- Spaces one row of 3.175 mm balls in a linear slide, so that they don't rub on each other or bunch up.
- It floats upright between rail and carriage, where the steel raceways leave a gap 1.6 mm wide. Deck and roof are 8.5 mm apart, with the balls' centres midway.
- Along the slide it has 43.45 mm between the carriage's end plates. The carriage travels 12.7 mm, and the row moves half as far, 3.175 mm each way from the middle.
- The slide has two such rows. Together they take 40 N and a tipping moment of 3,480 N mm. No ball may carry more than 40 N vertically, which leaves some margin for preload.
- Greased, in room air. The balls are fed in with it from the end of the track.
- 1,000 a year.

The longer the row, the less its end balls carry, so the strip fills the track but for the room it needs to move.

Eight balls at 4.5 mm pitch make a strip of 36.5 mm. With 6.35 mm of movement it takes up 42.85 of the 43.45 mm. A ninth ball at that pitch would need 47.35 mm. The end ball then carries 3,480 × 15.75/1,701 + 40/16 = 35 N. Seven balls at the same pitch would put 44 N on it.

The holes are 3.4 mm, so each ball turns freely with 0.2 mm of play, and 1.1 mm of metal stays between holes. A flat strip can't grip the balls; grease holds them while they are fed in.

At 0.5 mm thick and 6 mm wide, it clears the raceways by over 0.5 mm a side, and deck and roof by 1.25 mm. The corners are rounded to 1 mm.

Brass C260 sheet is soft against the hardened raceways if it touches them. The flat outline is laser cut, with no tooling.

The model, in build123d:

```python
"""Long retainer, for the X slide; Y and Z are the product's other two slides. Drawn lying flat, with its middle at the origin: x runs along the track, y from deck to roof."""

from build123d import *

BALLS, BALL_PITCH = {"X": 8, "Y": 7, "Z": 7}, {"X": 4.5, "Y": 4.3, "Z": 4.3}  # in a row, which fills the carriage but for half the travel
RETAINER_END, RETAINER_W, RETAINER_T, RETAINER_R, RETAINER_HOLE = 2.5, 6, 0.5, 1, 3.4  # it ends that far beyond a ball's centre


def ball_places(axis):
    return GridLocations(BALL_PITCH[axis], 0, BALLS[axis], 1)


axis = "X"

with BuildPart() as retainer:
    with BuildSketch():
        RectangleRounded((BALLS[axis] - 1) * BALL_PITCH[axis] + 2 * RETAINER_END, RETAINER_W, RETAINER_R)
        with ball_places(axis):
            Circle(RETAINER_HOLE / 2, mode=Mode.SUBTRACT)
    extrude(amount=RETAINER_T / 2, both=True)

result = retainer.part
```
